A toy buggy's rear hood ends in a flat ring, and this piece finishes it as a rounded tail. A child fits it by hand, without tools. Take the ring's face as zero, measured rearward.

- The face is 14.6 mm across.
- A hollow spigot, 10.9 mm across and 2.5 mm long, stands on it. It flares to 12.1 mm over the 0.7 mm next to the face.
- Two barbs, left and right, each 3.6 mm wide, bring the spigot to 12.26 mm across. Their crests lie 1.3 to 1.6 mm from the face.
- The car's length limit leaves 22 mm behind the face.
- It must stay on when the car, up to 50 g, is picked up by it: 0.5 N.
- It can be hit when the car runs backward into furniture, so no sharp tip.
- Indoor use, with occasional salt water splashes.
- Volume: 100,000 a year.

The joint has to stretch over the barbs, so I choose PP and mould the cone as a plain shell of revolution.

A bead inside the mouth narrows it to 11.6 mm. The barbs measure 12.26 mm, and since there are only two, the mouth can go oval to pass them instead of stretching as a full ring. Behind the bead the bore opens to 12.2 mm, where the crests settle. The bead is only 0.3 mm high with sloping sides, so the moulding can be stripped off its core without a collapsing tool.

A cone 22.5 mm long would be 0.5 mm more than the room available, so I make it 21.5 mm, with TAIL_TIP at 100.5, which leaves 0.5 mm to spare. It starts 15 mm across with a 2 mm band at its base, and ends in a dome of 3.1 mm radius, which is blunt enough for a toy. The wall is about 1.3 mm at both the seat and the tip. Holding force is to be tested.

CAD program (OpenSCAD, mm):

```openscad
// Tail cone. Open at z = 0, where a bead in its mouth snaps over the barbs of the cowl's spigot.

$fn = 96;

TAIL_R = 7.7;
TAIL_Y = [77, 79];
TAIL_TIP = 100.5;
TAIL_TIP_R = 3.1;
TAIL_BAND = 2;
SPIGOT_D = 11.6;
CONE_BEAD = 0.3;

length = TAIL_TIP - TAIL_Y[1];
slope = 19;
bead = SPIGOT_D / 2;
seat = bead + CONE_BEAD;
tip = [0, length - TAIL_TIP_R];
base = TAIL_R - 0.4;
inner_r = TAIL_TIP_R - 1.3;
steps = 24; // segments in each arc of the profile

function polar(centre, radius, angle) = centre + radius * [cos(angle), sin(angle)];

// Centre of the circle through three points
function circumcentre(a, b, c) =
    let (u = b - a, v = c - a, uu = u * u, vv = v * v)
    a + [v[1] * uu - u[1] * vv, u[0] * vv - v[0] * uu] / (2 * cross(u, v));

// Points of the arc from a through b to c, less than half a turn
function arc(a, b, c) =
    let (
        m = circumcentre(a, b, c),
        start = atan2(a[1] - m[1], a[0] - m[0]),
        end = atan2(c[1] - m[1], c[0] - m[0]),
        sweep = (end - start + 540) % 360 - 180
    )
    [for (i = [0:steps]) polar(m, norm(a - m), start + sweep * i / steps)];

module profile() {
    polygon(concat(
        [[base + 0.2, 0], [base + 0.1, TAIL_BAND]],
        arc([base - 0.25, TAIL_BAND + 0.2], [base - 1.45, length * 0.45], polar(tip, TAIL_TIP_R, slope)),
        [for (i = [1:steps]) polar(tip, TAIL_TIP_R, slope + (90 - slope) * i / steps)],
        [for (i = [steps:-1:1]) polar(tip, inner_r, slope + (90 - slope) * i / steps)],
        arc(polar(tip, inner_r, slope), [base - 2.7, length * 0.45], [seat, 2]),
        [[seat, 1.25], [bead, 0.95], [bead, 0.55], [seat, 0]]
    ));
}

rotate_extrude() profile();
```
